Hooks for a load binder, two to each and 100,000 a year, must grip 8 mm or 10 mm lashing chain to EN 818-2 at any link, without tools, and let it go again once it is slack. Each hangs by a closed eye on a welded link of 14 mm round bar, which is 22 mm wide inside, with ends of 11 mm inside radius. The pull reaches 38 kN in use and 48 kN at proof load and must not tip the hook, which is also knocked about on lorry beds in all weathers; its length counts twice in the closed binder, so it should be short.

A narrow slot grips chain at any link: one link drops in edgewise, and the next stands across and cannot pass. At 13 mm it takes both 8 and 10 mm bar. A raised saddle on each face, just beyond the slot's round end, gives that crosswise link a place to rest.

Slot and saddles lie on a line through the eye's centre, so the pull does not tip the hook in its own plane. The chain leaves over one face, so some tilt the other way is still to be tested. The eye has a 22 mm hole for the 14 mm link, with rounded lips.

Beside the seat the bar is about 28 mm wide and 21 mm thick. There 38 kN acts on a 20.5 mm lever, 780 N m, which gives roughly 500 MPa with the direct pull, as the bar's edges are well rounded. The tight curve about doubles the bending part at the inner edge. So I drop forge it in 42CrMo4, parted in the mid plane, and harden it to about 40 HRC. At 48 kN the inner edge may still yield, so proof loading with both chains has to confirm strength and seating.

CAD program (CadQuery, mm):

```python
"""Grab hook. The origin is the eye's centre."""

from math import atan2, cos, degrees, radians, sin, tan
import cadquery as cq

DRAFT = 6  # forged walls
HOOK_SLOT = 13  # takes 8 and 10 mm chain to EN 818-2 edgewise
HOOK_EYE_D, HOOK_EYE_HOLE, HOOK_EYE_T, HOOK_EYE_AT = 46, 22, 12, 56
HOOK_LIP_R, HOOK_LIP_ANGLE = 5, 15  # round the eye's hole
HOOK_CORNER = [(0, 0), (0.05, 0.45), (0.4, 1), (0.9, 1)]  # control points of the section's corner, in half thicknesses
HOOK_SHANK = [(HOOK_EYE_D, HOOK_EYE_T), (44, 12), (38.5, 13), (28.5, 14.5), (25, 16.5), (25.5, 18.5), (26.5, 20), (27.5, 21)]  # width, thickness
HOOK_BOW = [(28, 21), (29, 21), (30, 21), (30, 21), (28, 20.5), (26, 19.5)]
HOOK_NOSE = [(0, 24, 18), (0, 21.5, 16.5), (0, 17.5, 14.5), (0.5, 13, 12), (1.5, 10, 10), (1.5, 10, 10)]  # flare of the mouth, width, thickness
HOOK_NOSE_L = 34
SADDLE = [(6, 8.5, 32, 21, 3), (20.5, 11, 14.5, 13, 1.5)]  # foot and crest: height, from, to, width, corner radius
SADDLE_R, HOLLOW_R, HOLLOW_DEPTH = 1, 16, 0.8


def polar(r, angle):
    return cq.Vector(r * cos(radians(angle)), r * sin(radians(angle)))


def slope(angle):
    return tan(radians(angle))


def both_sides(half):
    """An outline that is symmetric about X, from its upper half."""
    return [*half, *[(x, -y) for x, y in reversed(half) if y]]


def in_between(rows):
    """The rows at thirds of their steps, on a smooth curve; the first and the last only steer it."""
    def blend(a, b, c, d, f):
        return b + f * (c - a + f * (2 * a - 5 * b + 4 * c - d + f * (3 * (b - c) + d - a))) / 2
    return [[blend(*column, k / 3) for column in zip(*rows[i:i + 4])] for i in range(len(rows) - 3) for k in range(3)] + [rows[-2]]


HOOK_SEAT = (-(HOOK_SLOT + HOOK_EYE_D) / 2, -HOOK_EYE_AT, 0)
LOAD_LINE = cq.Location(HOOK_SEAT, (0, 0, 1), degrees(atan2(HOOK_SEAT[1], HOOK_SEAT[0])))


def hook_section(width, thick):
    """Across the hook's bar from its inner edge: drafted both ways from the parting, with round corners and flat faces."""
    corner = [(x * thick / 2, y * thick / 2) for x, y in HOOK_CORNER]
    poles = [cq.Vector(x, y) for x, y in [*corner, *[(width - x, y) for x, y in reversed(corner)]]]
    # points of the cubic B-spline at its knots 1 to 4, as twelfths of three neighbouring control points
    weights = [(3, 7, 2), (2, 8, 2), (2, 8, 2), (2, 7, 3)]
    inner = [(poles[i] * a + poles[i + 1] * b + poles[i + 2] * c) * (1 / 12) for i, (a, b, c) in enumerate(weights, 1)]
    upper = cq.Edge.makeSpline(
        [poles[0], *inner, poles[-1]],
        tangents=[(poles[1] - poles[0]) * 3, (poles[-1] - poles[-2]) * 3],
        parameters=[0, 1, 2, 3, 4, 5],
        scale=False,
    )
    return cq.Wire.assembleEdges([upper, upper.mirror("XZ")])


def hook_saddle():
    """The wedge beside the seat, on which the chain's next link rests."""
    sections = [
        cq.Sketch().rect(end - start, width).vertices().fillet(radius).moved(cq.Location(((start + end) / 2, 0, z)))
        for z, start, end, width, radius in SADDLE
    ]
    saddle = cq.Workplane("XY").placeSketch(*sections).loft()
    saddle = saddle.faces(">Z").edges().fillet(SADDLE_R)
    (foot_z, _, foot_x, *_), (crest_z, _, crest_x, *_) = SADDLE
    ramp = cq.Plane(
        origin=((foot_x + crest_x) / 2, 0, (foot_z + crest_z) / 2),
        xDir=(0, 1, 0),
        normal=(foot_x - crest_x, 0, foot_z - crest_z),  # down the ramp
    )
    hollow = cq.Workplane(ramp).moveTo(0, HOLLOW_R - HOLLOW_DEPTH).circle(HOLLOW_R).extrude(HOOK_EYE_D / 2, both=True)
    return saddle.cut(hollow)


def hook_bar(along, angle, flare, width, thick):
    """The bar's section at a place round the slot."""
    place = cq.Location(HOOK_SEAT, (0, 0, 1), -angle) * cq.Location((HOOK_SLOT / 2 + flare, along, 0), (1, 0, 0), 90)
    return hook_section(width, thick).moved(place)


hole = HOOK_EYE_HOLE / 2
rows = [(HOOK_EYE_AT * (1 - k / (len(HOOK_SHANK) - 1)), 0, 0, *HOOK_SHANK[abs(k)]) for k in range(-1, len(HOOK_SHANK))]
rows += [(0, 180 * k / len(HOOK_BOW), 0, *row) for k, row in enumerate(HOOK_BOW, 1)]
rows += [(-HOOK_NOSE_L * k / (len(HOOK_NOSE) - 1), 180, *row) for k, row in enumerate(HOOK_NOSE, 1)]
rows = in_between(rows)

hook = cq.Workplane(obj=cq.Solid.makeLoft([hook_bar(*row) for row in rows]))
for row in (rows[0], rows[-1]):  # round ends of eye and nose
    end = cq.Face.makeFromWires(hook_bar(*row))
    centre = end.Center()
    right = cq.Solid.makeBox(HOOK_EYE_D, 2, HOOK_EYE_D, centre - cq.Vector(0, 1, HOOK_EYE_D / 2))
    half = end.intersect(right).Faces()[0]
    hook = hook.union(cq.Workplane(obj=cq.Solid.revolve(half, 180, centre, centre + cq.Vector(0, 0, 1))))

lip = cq.Vector(hole + HOOK_EYE_T / 2 * slope(DRAFT), HOOK_EYE_T / 2 - 1)
rim = lip + polar(HOOK_EYE_D, HOOK_LIP_ANGLE)
outline = both_sides([(hole, 0), (lip.x, lip.y), (rim.x, rim.y), (0, rim.y)])
eye = (
    cq.Sketch()
    .polygon([*outline, outline[0]])
    .vertices(cq.selectors.BoxSelector((lip.x - 0.1, -HOOK_EYE_T, -1), (lip.x + 0.1, HOOK_EYE_T, 1)))
    .fillet(HOOK_LIP_R)
)
hook = hook.cut(cq.Workplane("XZ").placeSketch(eye).revolve(360, (0, 0, 0), (0, 1, 0)))

saddle = hook_saddle().val()
for place in (LOAD_LINE, LOAD_LINE * cq.Location((0, 0, 0), (1, 0, 0), 180)):
    hook = hook.union(cq.Workplane(obj=saddle.moved(place)))

result = hook
```
